- Holds up the front of a chair's left armrest from the side of the seat. Left is as seen from in front of the chair, so at the sitter's right hand.
- Datum: the side rail's outer face, abreast of the column, at the rail's underside. Positions are along the rail / up.
- Rail: beech, 32 mm thick, 65 mm high. A groove 6 mm deep and 36.2 mm wide crosses its whole height, its top leaning forward 25 degrees.
- Two 7 mm holes for M6 bolts, put in from inside the seat, pass through the rail at 26 mm behind / 20 up and 11 mm behind / 51 up.
- Arm: 44 mm wide, centred 26 mm outboard. Its underside passes 100 mm ahead / 290 up and falls 7 degrees rearward. Two 8 mm dowels, 21 mm apart and 22 mm outboard, run along the post's lean.
- Load: 400 N outward at 313 mm up, or about 500 N down.
- The sitter's thigh is beside it.
- 300 a year; in plain view.

An outward push tries to lever the foot off the rail, so the foot is settled first. About its lower edge, 400 N × 313 mm = 125 N m, and the upper bolt takes 2.1 kN of pull. Plain screws into the rail would show outside. Instead the bolts end in threaded inserts, 12 mm across and 20 mm long, hidden in the foot. I estimate 4.5 kN for each; a pull test must confirm it.

The foot thins to 29 mm at its end, which still leaves about 9 mm beyond the lower of the two 22 mm deep holes. It fills the groove, is glued there, and ends level with the rail.

The post is beech, 36 mm wide, routed with the grain lengthwise. Above the rail it bows outward, to some 55 mm from the rail's face, which gives the thigh room, then comes back under the arm. Just above the rail it is about 41 mm thick and bends at 10 MPa. The long edges are rounded to 3 mm, and the top is cut to the arm's slope.

The model, in CadQuery:

```python
"""Left post, as seen from in front of the chair.

The origin lies in the plane of the rail's outer face, on the arm's underside: 100 mm ahead / 290 up from the datum.
Z runs up the post, which leans forward 25 degrees on the chair. In the result, -X is outboard.
"""

from math import cos, radians, sin, tan
import cadquery as cq

THIN_DOWEL, DOWEL_L = 8, 40
INSERT_L = 20
INSERT_PILOT = 9.5
ARM_AT, ARM_SLOPE = (26, 22, 313), 7  # from the side rail's outer face
ARM_T = 38
POST_AT, POST_LEAN, POST_T, POST_SPAN, POST_EDGE = -118, 25, 36, (14, -332), 3
POST_OUTER = [(34, POST_SPAN[0], 0), (41, -68, 400), (60, -183, 170), (24, -298, 120), (23, POST_SPAN[1], 0)]
POST_LET_IN = 6
POST_SHOULDER = -242
POST_BOLTS = (-297, -263)
POST_DOWELS = (22, 9)
POST_INNER = [(-POST_LET_IN, POST_SPAN[1], 0), (-POST_LET_IN, POST_SHOULDER - POST_LET_IN, 4), (0, POST_SHOULDER, 6.5),
              (0, -221, 80), (18, -163, 130), (7.5, POST_SPAN[0], 0)]
SIDES = (1, -1)


def rounded_line(sketch, corners):
    """A run of straight lines through (x, y, radius), with each corner rounded by its own radius."""
    points = [cq.Vector(x, y) for x, y, _ in corners]
    for i in range(1, len(corners) - 1):
        at, radius = points[i], corners[i][2]
        back = (points[i - 1] - at).normalized()
        ahead = (points[i + 1] - at).normalized()
        half = back.getAngle(ahead) / 2
        start = at + back * (radius / tan(half))
        middle = at + (back + ahead).normalized() * (radius / sin(half) - radius)
        end = at + ahead * (radius / tan(half))
        sketch = sketch.lineTo(start.x, start.y).threePointArc((middle.x, middle.y), (end.x, end.y))
    return sketch.lineTo(*corners[-1][:2])


def make_right_post():
    """Its top is cut to the arm's underside; its foot is let into the rail, and ends level with it."""
    profile = rounded_line(cq.Workplane("XZ").moveTo(*POST_OUTER[0][:2]), POST_OUTER)
    profile = rounded_line(profile.lineTo(*POST_INNER[0][:2]), POST_INNER).close()
    post = profile.extrude(POST_T / 2, both=True)
    post = post.faces("|Y").edges("not |X").fillet(POST_EDGE)

    # the arm's underside
    tilt = radians(ARM_SLOPE + POST_LEAN)
    underside = cq.Plane(origin=(0, 0, 0), xDir=(1, 0, 0), normal=(0, sin(tilt), cos(tilt)))
    post = post.cut(cq.Workplane(underside).rect(200, 200).extrude(100))

    # the level foot
    slope, lean = radians(ARM_SLOPE), radians(POST_LEAN)
    height = ARM_AT[2] - POST_AT * sin(slope) - ARM_T * cos(slope)
    foot = cq.Plane(origin=(0, 0, -height / cos(lean)), xDir=(1, 0, 0), normal=(0, sin(lean), cos(lean)))
    post = post.cut(cq.Workplane(foot).rect(200, 200).extrude(-100))

    # dowel holes in the top
    for e in SIDES:
        y = e * POST_DOWELS[1]
        dowel = (
            cq.Workplane("XY", origin=(POST_DOWELS[0], y, -y * tan(tilt) - 3))
            .circle(THIN_DOWEL / 2)
            .extrude(DOWEL_L / 2 + 1, both=True)
        )
        post = post.cut(dowel)

    # pilot holes for the inserts
    inserts = (
        cq.Workplane("YZ", origin=(-POST_LET_IN, 0, 0))
        .pushPoints([(0, z) for z in POST_BOLTS])
        .circle(INSERT_PILOT / 2)
        .extrude(INSERT_L + 2)
    )
    return post.cut(inserts)


result = make_right_post().mirror("YZ")
```
